We need the skin over the right rear of a sitting, stuffed toy kitten: half of its back, with the rear of the haunch. Measure from the toy's middle plane (x), its floor (z) and backward from the middle of its neck (y). The stuffed body is 77 mm from the middle plane at the haunch and 45 mm at z 142. Its back lies at y 70 low down and y 43 at z 142.

The piece meets the front skin at y -31, the left half of the back at x 0, the seat at z 4.3 and the head at z 188. A 28 mm tail is sewn on at z 46. At y -16, z 154 a fixed 14 mm boss passes out to the foreleg, and a cloth cup is sewn on round it.

Children hug the toy and pull at it; seams must hold 70 N for 10 s and let no fibre out. 50,000 a year.

The skin has to follow a domed haunch and a narrow shoulder without wrinkles. I make it as one panel of plush on a 1 mm knitted backing, stretched over a pad of the stuffed shape and trimmed. Splitting haunch from back would make a flat pattern easier, but would add a seam where children hold the toy.

Along its seams the cloth turns in to 5 mm below the surface, to be stitched face to face with its neighbour. The stitches squeeze each layer to 0.5 mm, so the seam is no thicker than the cloth. Where the hard parts inside come close, and at the throat, where the seams run out flat, the allowance lies back against the panel instead of standing inward. The model leaves it out there; the cloth is still cut with its 5 mm.

The hole at the shoulder is 15 mm. It clears the 14 mm boss by 0.5 mm all round, and the cup sewn over it keeps the fibre in.

The model, in CadQuery:

```python
"""Right side."""

import math
import cadquery as cq

PLUSH = 1
SEAM, SEAM_T = 5, 0.5  # along every seam both panels turn in by this allowance; the stitches squeeze the two, face to face, each to this thickness
CHEST_LUGS, NECK_LUGS, FLOOR_BACK = ((-8, 8), (-37, 37), (166, 176)), ((-8, 8), (-37, 37), (185, 196)), ((-43, 43), (45, 76), (1, 7))
THROAT = ((-50, 50), (-40, -9), (169, 193))
SEAT_Z = 3.3  # underside of the seat panel
HEM_Z = SEAT_Z + PLUSH
NECK_Z = 188
BELLY_SEAM_Y = -31
ANKLE_Y = -68
GUSSET = ((-47, 47), (BELLY_SEAM_Y, -4), (HEM_Z, 19))  # the panel where the belly turns under to the seat
FIGURE = [
    (0, 51, -17, 66, 20, 3.4, 2.7, 0), (6, 57, -28, 70, 15, 3.2, 2.7, 0), (16, 63, -47, 71, 7, 2.7, 2.4, 0),
    (34, 65, -54, 70, 3, 2.5, 2.3, 0), (57, 64, -57, 69, 0, 2.5, 2.15, 0), (82, 62, -57, 62, -3, 2.6, 2.2, 0),
    (100, 60, -54, 56, -2, 2.8, 2.2, 0.02), (114, 55, -48, 50, 4, 3, 2.1, 0.36), (128, 49, -43, 46, 9, 2.8, 2, 0.58),
    (142, 45, -40, 43, 10, 2.6, 2, 0.73), (162, 43, -39, 40, 9, 2.6, 2, 0.75), (176, 43, -39, 38, 2, 2.6, 2, 0.38),
    (188, 46, -39, 37, -10, 2.5, 1.9, 0), (200, 54, -41, 39, -19, 2.9, 1.8, 0), (214, 60, -42, 42, -20, 3.1, 1.7, 0),
    (230, 58, -40, 43, -19, 3, 1.7, 0), (246, 50, -36, 38, -15, 2.7, 1.8, 0), (258, 41, -29, 30, -9, 2.5, 2, 0),
    (265, 29, -20, 21, -5, 2.3, 2, 0), (268, 14, -10, 9, -3, 2, 2, 0), (268.6, 3, -5, 0, -2.5, 2, 2, 0),
]
ARMPIT_X = (16, 34)  # the chest falls away to the armpit between these
PUFFS = [(14, 220, 21, 19, 10.5), (0, 232, 18, 27, 11.5), (0, 205, 24, 17, 8)]
LEG = [
    (36, 42, 48, 30, 38, 34), (30, 33, 60, 10, 58, 34), (14, 29, 71, -1, 76, 36), (-10, 27, 76, -4, 86, 38), (-29, 27, 77, -4, 86, 38),
    (-44, 28.5, 76, -3, 78, 32), (-55, 30.5, 74, -1, 59, 24), (-62, 32, 72, 0.5, 41, 19), (-68, 33, 70, 1.5, 33, 17), (-75, 30, 73, 0.5, 34, 17),
    (-85, 29, 74, 0, 35, 17), (-95, 30, 73, 0.5, 33, 17), (-102, 34, 69, 3, 29, 17), (-106, 42, 61, 9, 23, 17), (-107, 49, 54, 15, 19, 17),
]
LEG_FULLNESS = 2.3
SHOULDER_Y, SHOULDER_Z = -16, 154
PIVOT_HOLE = 15


def running(steps):
    """The running total of these steps, from 0."""
    run = [0]
    for step in steps:
        run.append(run[-1] + step)
    return run


def span(run, s):
    """The index of the step of a running total in which s lies."""
    return min(sum(r <= s for r in run), len(run) - 1) - 1


def eased(rows, step):
    """Rows at even steps, on curves that pass through the given ones and never overshoot them."""
    steps = [math.hypot(b[0] - a[0], max(abs(v - u) for u, v in zip(a[1:4], b[1:4]))) for a, b in zip(rows, rows[1:])]
    rates = [[(v - u) / h for u, v in zip(a, b)] for a, b, h in zip(rows, rows[1:], steps)]
    slopes = [rates[0], *([2 * p * q / (p + q) if p * q > 0 else 0 for p, q in zip(a, b)] for a, b in zip(rates, rates[1:])), rates[-1]]
    run, count, out = running(steps), round(sum(steps) / step), []
    for i in range(count + 1):
        k = span(run, run[-1] * i / count)
        t, h = (run[-1] * i / count - run[k]) / steps[k], steps[k]
        out.append([(1 + 2 * t) * (1 - t) ** 2 * a + t * (1 - t) ** 2 * h * p + t * t * (3 - 2 * t) * b + t * t * (t - 1) * h * q
                    for a, b, p, q in zip(rows[k], rows[k + 1], slopes[k], slopes[k + 1])])
    return out


def oval(a0, a1, b0, b1, mid, full0=2, full1=2):
    """A fine closed outline (a, b), widest from a0 to a1 at b = mid; fullness 2 is an ellipse, 3 a rounded square."""
    points = []
    for k in range(241):
        c, s = -math.cos(math.tau * k / 240), -math.sin(math.tau * k / 240)
        reach, full = (b0, full0) if s < 0 else (b1, full1)
        r = (abs(c) ** full + abs(s) ** full) ** (-1 / full)
        points.append(((a0 + a1) / 2 + (a1 - a0) / 2 * r * c, mid + (reach - mid) * r * abs(s)))
    return points


def spaced(points, count, crowd=0.0, start=0):
    """A ring of so many points along such an outline; crowd packs them closer on its first half."""
    run = running(math.dist(a, b) * (1 + crowd * math.sin(math.tau * (k + 0.5) / 240)) for k, (a, b) in enumerate(zip(points, points[1:])))
    ring = []
    for k in range(count):
        s = (run[60] + run[-1] * (k + start - count // 4) / count) % run[-1]
        i = span(run, s)
        a, b = cq.Vector(points[i]), cq.Vector(points[i + 1])
        ring.append(a + (b - a) * ((s - run[i]) / (run[i + 1] - run[i])))
    return ring


def centre(ring):
    return sum(ring, cq.Vector()) * (1 / len(ring))


def facing(ring):
    return sum((a.cross(b) for a, b in zip(ring, ring[1:] + ring[:1])), cq.Vector()).normalized()


def pad(rings, inset=0.0):
    """The smooth solid lofted through these rings, drawn in by inset all over."""
    inset *= math.copysign(1, facing(rings[1]).dot(centre(rings[2]) - centre(rings[0])))
    wires, last = [], len(rings) - 1
    for i, ring in enumerate(rings):
        before, after = rings[max(i - 1, 0)], rings[min(i + 1, last)]
        points = [p - (ring[(j + 1) % len(ring)] - ring[j - 1]).cross(after[j] - before[j]).normalized() * inset for j, p in enumerate(ring)]
        if i in (0, last):
            middle, axis = centre(points), facing(ring)
            points = [p - axis * (p - middle).dot(axis) for p in points]
        edge = cq.Edge.makeSpline(points, periodic=True, parameters=list(range(len(points) + 1)))
        wires.append(cq.Wire.assembleEdges([edge]))
    return cq.Workplane(obj=cq.Solid.makeLoft(wires))


def ramp(value, low, high):
    t = min(max((value - low) / (high - low), 0), 1)
    return t * t * (3 - 2 * t)


def zone(x, y, z):
    """The box between these limits."""
    return cq.Workplane("XY", origin=(x[0], y[0], z[0])).box(x[1] - x[0], y[1] - y[0], z[1] - z[0], centered=False)


def figure_outline(z, half, front, back, mid, full, back_full, pit):
    points = []
    for x, y in oval(-half, half, front, back, mid, full, back_full):
        if y < mid:
            swell = [rise * max(1 - ((x - px) / wide) ** 2 - ((z - pz) / high) ** 2, 0) ** 1.5 for at, pz, wide, high, rise in PUFFS for px in {at, -at}]
            y = mid + (y - mid) * (1 - pit * ramp(abs(x), *ARMPIT_X)) - sum(s ** 2.5 for s in swell) ** 0.4
        points.append((x, y, z))
    return points


def leg_outline(y, inner, outer, bottom, top, mid):
    return [(x, y, z) for x, z in oval(inner, outer, bottom, top, mid, LEG_FULLNESS, LEG_FULLNESS)]


def trunk(inset=0):
    return pad([spaced(figure_outline(*row), 64, 0.3) for row in eased(FIGURE, 5) if row[0] < NECK_Z + 8], inset)


def haunch(inset=0):
    return pad([spaced(leg_outline(*row), 32, start=3) for row in eased(LEG, 5) if row[0] > ANKLE_Y - 7], inset)


def rump(inset=0):
    """The trunk with its left haunch."""
    return trunk(inset).union(haunch(inset))


def panel(body, field):
    """The cloth of that body within its seams, with the allowances turned in."""
    return (
        body(0)
        .intersect(field(0))
        .cut(body(PLUSH).intersect(field(SEAM_T)))
        .cut(body(SEAM))
    )


def between(inset, x, y, z):
    """The box between these seams, drawn in by inset."""
    return zone(*((low + inset, high - inset) for low, high in (x, y, z)))


def side_field(inset):
    """The side's field; where it is drawn in, with the rooms in which no allowance stands."""
    field = between(inset, (0, 100), (BELLY_SEAM_Y, 100), (HEM_Z, NECK_Z)).cut(between(-inset, *GUSSET))
    if inset:
        for room in (CHEST_LUGS, NECK_LUGS, FLOOR_BACK, THROAT):
            field = field.union(zone(*room))
    return field


def make_left_side():
    pivot = cq.Workplane("YZ", origin=(0, SHOULDER_Y, SHOULDER_Z)).circle(PIVOT_HOLE / 2).extrude(100)
    return panel(rump, side_field).cut(pivot)


result = make_left_side().mirror("YZ")
```
